Four hand latches hold the top of a pool cleaner on its tray, and the owner opens them with wet fingers each time the filter is emptied. The latch turns with a knurled 5 mm steel pin, carried by two lugs 28 mm apart. Taking the pin's axis as zero, with x outward and y up, it must pull down on a bead 24 mm wide. The bead's flat top is at y = 22.1 mm, from x = -4.6 to -3.4 mm, and then slopes down outward to x = -2.2 mm. The latch may stand out to x = 7 mm and must swing down clear of the rim. If the robot is lifted askew and full of water, two latches share 70 N. Pool water and sun; 120,000 a year.

The catch must spring over a bead at every emptying without a separate spring, so the latch is one piece of acetal. It is injection moulded, parted in the middle of its 27.4 mm width, which leaves 0.3 mm to each lug.

Its back is 2.4 mm thick and stands 3.6 to 6 mm outside the pin. With 35 N on the bead, 8.8 mm from the middle of the back, the bending stress is 35 x 8.8 / (27.4 x 2.4² / 6) = 12 MPa. The arm over the bead is thinner and bears more: where it begins to bend down into the back it is 1.5 mm thick and 6 mm from the load, which gives 35 x 6 / (27.4 x 1.5² / 6) = 20 MPa, about a third of acetal's yield stress of some 60 MPa.

The hook drops about 0.85 mm behind the bead. Its rear face slopes at 43 degrees, so a pull on the finger lip slides it up and off, while a load of 35 N on the bead pushes the hook outward with only 35 x 4 / 22 = 6 N, too little to climb the slope. A rounded nose leads it on when closing.

The pin's bore is 4.96 mm in the middle and drafted from both ends. The knurl grips there, and the pin turns in the lugs.

The part in FreeCAD (millimetres):

```python
"""Latch. About its pin, which lies along z; x points outward and y up."""

import math
import FreeCAD as App
import Part
from FreeCAD import Vector

PIN_DRAFT = 0.55  # degrees: on core pins and long faces
LATCH_W, LATCH_T, LATCH_OUT, LATCH_EYE_R = 27.4, 2.4, 175.6, 4.3
LATCH_PIN_AT = 169.6
LATCH_PIN_Z = 48.5
LATCH_PIN_D = 5
BEAD_AT = 165
BEAD_Z = 70.6
CATCH = 0.7
CATCH_RUN = 0.6  # the hook's back slopes over this run, so that a pull on the lip lifts it off the bead


def lean(height, angle=PIN_DRAFT):
    return abs(height) * math.tan(math.radians(angle))


def polar(radius, angle):
    return radius * math.cos(math.radians(angle)), radius * math.sin(math.radians(angle))


def belt(circles, z, grow=0):
    """A wire at height z that runs anticlockwise round circles (x, y, radius); a negative radius is a hollow bend."""
    pairs, normals, edges = list(zip(circles, circles[1:] + circles[:1])), [], []
    for (x, y, r), (u, v, s) in pairs:
        share = (r - s) / math.hypot(u - x, v - y)
        normals.append(math.degrees(math.atan2(v - y, u - x) - math.acos(share)))
    for k, ((x, y, r), (u, v, s)) in enumerate(pairs):
        sweep = (normals[k] - normals[k - 1]) % 360 - 360 * (r < 0)
        arc = [Vector(x, y, z) + Vector(*polar(r + grow, normals[k - 1] + sweep * t), 0) for t in (0, 0.5, 1)]
        following = Vector(u, v, z) + Vector(*polar(s + grow, normals[k]), 0)
        edges.append(Part.Arc(*arc).toShape())
        edges.append(Part.LineSegment(arc[2], following).toShape())
    return Part.Wire(edges)


def drafted(circles, root, tip, angle=PIN_DRAFT):
    """A prism of a belt's outline that has its size at the tip and is wider at the root."""
    return Part.makeLoft([belt(circles, root, lean(tip - root, angle)), belt(circles, tip)], True, True)


def bore(d, mouth, end, lead=0.4, angle=PIN_DRAFT):
    """The tool for a hole with a lead-in at its mouth, d across at its end."""
    r = d / 2 + lean(end - mouth, angle)
    inward = Vector(0, 0, math.copysign(1, end - mouth))
    start = Vector(0, 0, mouth)
    lead_in = Part.makeCone(r + lead, r, lead, start, inward)
    hole = Part.makeCone(r, d / 2, abs(end - mouth) - lead, start + inward * lead, inward)
    return lead_in.fuse(hole)


knuckle_r, under = LATCH_OUT - LATCH_PIN_AT, BEAD_Z - LATCH_PIN_Z + lean(LATCH_W / 2, PIN_DRAFT)  # the hook's drafted middle bears on the bead
back, hook, top = knuckle_r - LATCH_T, BEAD_AT - LATCH_PIN_AT - 0.25, under + 1.4
side = [
    (0, 0, LATCH_EYE_R), (knuckle_r - 2.5, 0.5, 2.5), (knuckle_r - 5, top - 5, 5),  # knuckle and shoulder
    (hook + 0.6, top + 1, -1), (hook - 1.6, top + 0.6, 1.1),  # finger lip
    (hook - 1.9, under + 0.9, 0.9), (hook - CATCH_RUN - 0.25, under - CATCH + 0.1, 0.25), (hook + 0.25, under - 0.25, -0.25),  # lead-in, hook and its sloping back
    (back - 2.8, under - 2.8, -2.8), (back - 2, LATCH_EYE_R + 2.2, -2),
]
latch = drafted(side, 0, -LATCH_W / 2).fuse(drafted(side, 0, LATCH_W / 2)).removeSplitter()
for end in (-LATCH_W / 2, LATCH_W / 2):
    latch = latch.cut(bore(LATCH_PIN_D - 0.04, end, 0))

result = latch.removeSplitter()
Part.show(result)
```
